- The part lies behind a smoked, clear panel on a control unit. It hides what is beneath, lets three readings and three lamps show, and holds the panel down.
- Datum: the panel's centre, x to the right, y to the back, in mm.
- Panel above: 94 diameter, with a flat 45.3 in front of the centre.
- Shell below: a flat recess of the same outline, 0.2 larger all round. The panel must end flush, with 0.2 mm allowed for this part.
- Digits, each 10 × 13 in a dark case, 0.4 below: x −17.5 (grip), −5.3 and 5.3 (time), 17.5 (stretch), all at y 6.5.
- Lamps, 3 diameter: x −6.5, 0 and 6.5, at y 30.
- Five touch keys sense a finger through panel and mask.
- Indoor use, wiped from above; 20,000 a year.

Black PET film, 0.2 mm thick with adhesive on both faces, blocks the light and bonds the panel in one step. It doesn't conduct, so it runs unbroken over the touch keys. A steel-rule die cuts outline and windows together.

The film takes the panel's full outline, so the bond reaches the edge. The digits show through three windows, one for each reading: 9 mm wide for grip and for stretch, and 19.6 mm for the two time digits. Bars 3.2 mm wide keep the readings apart. Each window is 12.6 mm high, so the film covers the rims of the digit cases, by 0.5 mm at the sides and 0.2 mm at top and bottom. Only the facing rims of the two time digits, 0.6 mm apart, stay in view; their cases are dark. The lamp holes are 2.6 mm and hide the edges of the 3 mm lamps.

The part in build123d (millimetres):

```python
"""Light mask."""

from build123d import *

PANEL_D = 94
PANEL_FLAT = 45.3
MASK_T = 0.2
DIGITS = [(x, 6.5) for x in (-17.5, -5.3, 5.3, 17.5)]
DIGIT_W = 10
DIGIT_L = 13
LAMPS = [(x, 30) for x in (-6.5, 0, 6.5)]
LAMP_D = 3


def panel_outline(grow=0):
    with BuildSketch() as outline:
        Circle(PANEL_D / 2 + grow)
        split(bisect_by=Plane((0, -PANEL_FLAT - grow, 0), z_dir=(0, 1, 0)))
    return outline.sketch


with BuildPart() as mask:
    with BuildSketch():
        add(panel_outline())
        for first, last in ((0, 0), (1, 2), (3, 3)):  # a window each for grip, time and stretch
            with Locations(((DIGITS[first][0] + DIGITS[last][0]) / 2, DIGITS[0][1])):
                RectangleRounded(DIGITS[last][0] - DIGITS[first][0] + DIGIT_W - 1, DIGIT_L - 0.4, 0.5, mode=Mode.SUBTRACT)
        with Locations(*LAMPS):
            Circle(LAMP_D / 2 - 0.2, mode=Mode.SUBTRACT)
    extrude(amount=MASK_T)

result = mask.part
```
